- One of two holders that keep a battery on top of a racing quadcopter. This one does nothing else.
- The battery is 15.6 mm wide and nominally 12.5 mm high, but ranges from 12.2 to 13.0 mm. Its long edges are rounded to 2 mm, and the edges of its ends to 1.5 mm. It slides in from the rear by hand, without tools.
- It lies on a plate 1.5 mm thick. At this holder the plate has a notch in each edge, 5.2 mm long, with 16.0 mm of plate left between them.
- The holder goes on over the plate's end before the plate is fitted, and uses no screws. On the way it passes a stretch of plate 20.0 mm wide.
- Free height under the plate: 3 mm.
- Load: 21 g of battery at 20 g, shared by two, so 2.1 N along the slide.
- Only rigid filaments can be printed. Yearly need: 200.

A rigid print has to find its spring in its shape. I make a closed loop, 5 mm wide and 12.0 mm high inside, so a 12.5 mm battery lifts it by 0.5 mm.

The give comes from the part under the plate: a strap 0.8 mm thick that bows up 1.6 mm to touch the plate in the middle. It hangs 2.4 mm below the plate at its heels. I estimate 3.6 N at 0.5 mm of lift. With friction of 0.35 on two faces that holds 2.5 N, above the 2.1 N asked. The thinnest battery, 12.2 mm, lifts the loop by only 0.2 mm: that gives 1.4 N and holds 1.0 N, less than half of what is asked. So any battery under 12.5 mm must get a strip of cloth tape 0.3 mm thick along its top, which brings the thinnest to 12.5 mm. Both ends of the range need a trial.

Small lips rest 0.4 mm on the plate at each side, and the legs sit in the notches. The loop is 18.8 mm wide inside at its heels, so it passes the 20.0 mm stretch of plate aslant, turned by 40 degrees; at the notches it is turned upright, and a lip snaps over the edge.

It is PETG, printed solid and flat, so each bead runs round the loop in line with the pull. A chamfer on the rear face guides the battery in.

The model, in FreeCAD:

```python
"""Front holder."""

import FreeCAD as App
import Part
from FreeCAD import Vector
from math import radians, sin, tan

TOP_T = 1.5
NOTCH_HALF = 8
NOTCH_PLAY = 0.1
PACK_H = 12.5
PACK_GRIP = 0.5  # the pack lifts each loop by this against its bow, which also takes a pack 0.5 thicker; a thinner one needs tape on its top
HOLDER_W, HOLDER_H, HOLDER_WALL, HOLDER_UNDER = 5, PACK_H - PACK_GRIP, 1.3, 2.4
HOLDER_IN, HOLDER_BELLY, HOLDER_LIP = 7.9, 8.7, 7.6  # half widths inside: at the top, low down, and at the lips on the plate
HOLDER_FOOT, HOLDER_HEAD = 10.2, 9.1  # half widths outside
HOLDER_KNEE = 2.2
HOLDER_BEVEL = 0.8
HOLDER_R = 0.4
LIP_H = 0.4
BOW_T, BOW_HALF, HEEL_R = 0.8, 8.7, 0.7  # the loop's bowed strap under the plate and its two heels are its spring
NIB_H, NIB_SLOPE = 0.9, 30  # how far each leg reaches down into its notch, and slopes on to the heel
PACK_LEAD_IN = 0.4
LEAD_IN_ANGLE = 30


def both_sides(half):
    """A right half outline of (x, y, corner radius), completed by its mirror image."""
    return half + [(-x, y, r) for x, y, r in reversed(half)]


PACK_WINDOW = [(HOLDER_BELLY, HOLDER_KNEE, HOLDER_R), (HOLDER_IN, HOLDER_H - HOLDER_WALL, HOLDER_R),
               (HOLDER_IN - HOLDER_WALL, HOLDER_H, HOLDER_R)]  # right half


def rounded(corners, z=0, wide=0):
    """The edges of a closed outline with rounded corners; the last one leads back to the first corner.

    An outline with all its corners rounded can be made wider all round.
    """
    points = [Vector(x, y, z) for x, y, r in corners]
    bends = []  # start, middle and end of each corner
    for i, p in enumerate(points):
        r = corners[i][2]
        if not r:
            bends.append((p, p, p))
            continue
        back = (points[i - 1] - p).normalize()
        ahead = (points[(i + 1) % len(points)] - p).normalize()
        inward = (back + ahead).normalize()
        half_angle = back.getAngle(ahead) / 2
        centre = p + inward * (r / sin(half_angle))
        reach = r / tan(half_angle)
        grow = (r + wide) / r
        bends.append((centre + (p + back * reach - centre) * grow,
                      centre - inward * (r + wide),
                      centre + (p + ahead * reach - centre) * grow))
    edges = []
    for i, (start, middle, end) in enumerate(bends):
        if corners[i][2]:
            edges.append(Part.Arc(start, middle, end).toShape())
        following = bends[(i + 1) % len(bends)][0]
        edges.append(Part.LineSegment(end, following).toShape())
    return edges


def bow(foot, crown):
    """The arc between the feet of a holder's bow, over its crown."""
    return Part.Arc(Vector(-BOW_HALF, foot, 0), Vector(0, crown, 0), Vector(BOW_HALF, foot, 0)).toShape()


def holder_loop():
    """Outside and inside of a pack holder; y = 0 is the top plate's upper face."""
    low, crown, edge, heel = -TOP_T - HOLDER_UNDER, -TOP_T, NOTCH_HALF + NOTCH_PLAY, HOLDER_FOOT - BOW_T
    outside = rounded(both_sides([(BOW_HALF, low, 0), (HOLDER_FOOT - HOLDER_BEVEL, low, 0),
                                  (HOLDER_FOOT, low + HOLDER_BEVEL, 0), (HOLDER_FOOT, 1, 0),
                                  (HOLDER_HEAD, HOLDER_H, 0), (HOLDER_HEAD - HOLDER_WALL, HOLDER_H + HOLDER_WALL, 0)]))
    outside[-1] = bow(low, crown - BOW_T)
    # the heels' lower roundings end at the feet of the bow
    inside = rounded(both_sides([(heel, low + BOW_T, HEEL_R),
                                 (heel, -NIB_H - (heel - edge) * tan(radians(NIB_SLOPE)), HEEL_R),
                                 (edge, -NIB_H, 0), (edge, 0, 0),
                                 (HOLDER_LIP, 0, 0), (HOLDER_LIP, LIP_H, 0), *PACK_WINDOW]))
    inside[-1] = bow(low + BOW_T, crown)
    return Part.Face(Part.Wire(outside)), Part.Face(Part.Wire(inside))


def lead_in(window, wide):
    """What a chamfer round a window takes from a holder's rear face."""
    bottom = Part.Wire(rounded(window, HOLDER_W - wide / tan(radians(LEAD_IN_ANGLE))))
    top = Part.Wire(rounded(window, HOLDER_W, wide))
    return Part.makeLoft([bottom, top], True, True)


def make_front_holder():
    outside, inside = holder_loop()
    holder = outside.extrude(Vector(0, 0, HOLDER_W))
    holder = holder.cut(inside.extrude(Vector(0, 0, HOLDER_W)))
    return holder.cut(lead_in(both_sides(PACK_WINDOW), PACK_LEAD_IN))


result = make_front_holder()
Part.show(result)
```
